A small stepper motor needs a hollow shaft that carries its rotor and passes a 2 mm probe. Positions run rearward from the motor's front face. The front end stands at -11.5 mm and takes a 4 H7 pinion slid on by hand; the rear end is at 14.0. Two bearings of 4 mm bore lie at 0.5 to 3.0 and 6.25 to 8.75, each with a 0.2 mm spacer on its inner side that needs a shoulder. Two toothed iron discs, bored 5 H7, have their inner faces at 4.4 and 5.1, with hubs 1.05 and 0.7 mm long. Between them sits a magnet, centred by a ring of 6.6 mm bore; it must not be bridged magnetically or loaded when the discs go on. The pinion pushes 5 N across the front end, and torque is 16 mN·m at standstill and 8 mN·m at up to 1,000 rpm. We make 60,000 a year.

The magnet rules out magnetic steel, so I use 303 stainless, which also turns freely. The stock is 6.5 mm across, and its own diameter is left as the collar. A 2.5 mm bore gives the probe its passage.

The collar runs from 4.4 to 5.1 mm. Both discs are pressed home against it, so the magnet between them feels nothing, and the 6.6 mm ring centres on it. The seats are ground to 5.02 mm for a press fit that carries the torque, with a 30° lead-in.

The seats end in shoulders at 3.2 and 6.05 mm, which place the bearings whatever the discs measure. The journals are 4.00 mm and the ends 3.99 mm, so bearings and pinion slide freely up to their places.

At the front bearing's middle, 5 N × 13.25 mm bends a section of 5.3 mm³: 12 MPa, which is small.

CAD program (FreeCAD, mm):

```python
"""Shaft."""

import FreeCAD as App
import Part
from FreeCAD import Vector
from math import radians, tan

LENGTH = 9.5
LAND_H = 3  # the stator bears here
LIP_T = 0.5
SHEET = 0.35
STATOR_SHEETS = 10
STACK = STATOR_SHEETS * SHEET
DISC_SHEETS = 4
HUB_BORE = 5  # reamed H7; it passes clear over the journals
JOURNAL_D = 4  # js5, a light push in the bearings
SHAFT_D = JOURNAL_D - 0.01  # both ends, 4 h7: the bearings and a 4 H7 pinion slide on
SHAFT_BORE = 2.5
SHAFT_FRONT = 11.5
SHAFT_REAR = 4.5
SHAFT_CHAMFER = 0.3
BORE_CHAMFER = 0.1
JOURNAL_RUN_IN = 0.2
ROTOR_SEAT_D = HUB_BORE + 0.02  # ground s5: this press fit carries the torque
SEAT_LEAD, SEAT_LEAD_ANGLE = 0.15, 30
COLLAR_D = 6.5  # each disc is pressed home against it, so the press never loads the magnet
SPACER_T = 0.2
BEARING_W = 2.5
WAVE_H = 0.25  # height of the wave washer behind the rear bearing, as fitted; it preloads from 0.15 to 0.45
STACK_TOP = LAND_H + STACK
DISC_T = DISC_SHEETS * SHEET
COLLAR_FRONT, COLLAR_REAR = LAND_H + DISC_T, STACK_TOP - DISC_T
REAR_BEARING_Z = LENGTH - LIP_T - WAVE_H - BEARING_W
SHOULDER_FRONT, SHOULDER_REAR = LIP_T + BEARING_W + SPACER_T, REAR_BEARING_Z - SPACER_T  # they space the bearings, whatever the discs measure


def shaft_side(collar, shoulder, bearing_face, way):
    """What is ground on one side of the collar, outward from it: the disc's seat, its lead-in, the shoulder and the journal."""
    seat, journal = ROTOR_SEAT_D / 2, JOURNAL_D / 2
    return [(COLLAR_D / 2, collar), (seat, collar), (seat, shoulder - way * SEAT_LEAD), (seat - SEAT_LEAD * tan(radians(SEAT_LEAD_ANGLE)), shoulder),
            (journal, shoulder), (journal, bearing_face), (SHAFT_D / 2, bearing_face + way * JOURNAL_RUN_IN)]


FRONT_SIDE = shaft_side(COLLAR_FRONT, SHOULDER_FRONT, LIP_T, -1)
REAR_SIDE = shaft_side(COLLAR_REAR, SHOULDER_REAR, REAR_BEARING_Z + BEARING_W, 1)

r, bore, front, rear = SHAFT_D / 2, SHAFT_BORE / 2, -SHAFT_FRONT, LENGTH + SHAFT_REAR
points = [(bore + BORE_CHAMFER, front), (r - SHAFT_CHAMFER, front), (r, front + SHAFT_CHAMFER), *FRONT_SIDE[::-1], *REAR_SIDE,
          (r, rear - SHAFT_CHAMFER), (r - SHAFT_CHAMFER, rear), (bore + BORE_CHAMFER, rear),
          (bore, rear - BORE_CHAMFER), (bore, front + BORE_CHAMFER)]
profile = Part.Face(Part.makePolygon([Vector(x, 0, z) for x, z in points + points[:1]]))
shaft = profile.revolve(Vector(0, 0, 0), Vector(0, 0, 1), 360)

result = shaft
Part.show(result)
```
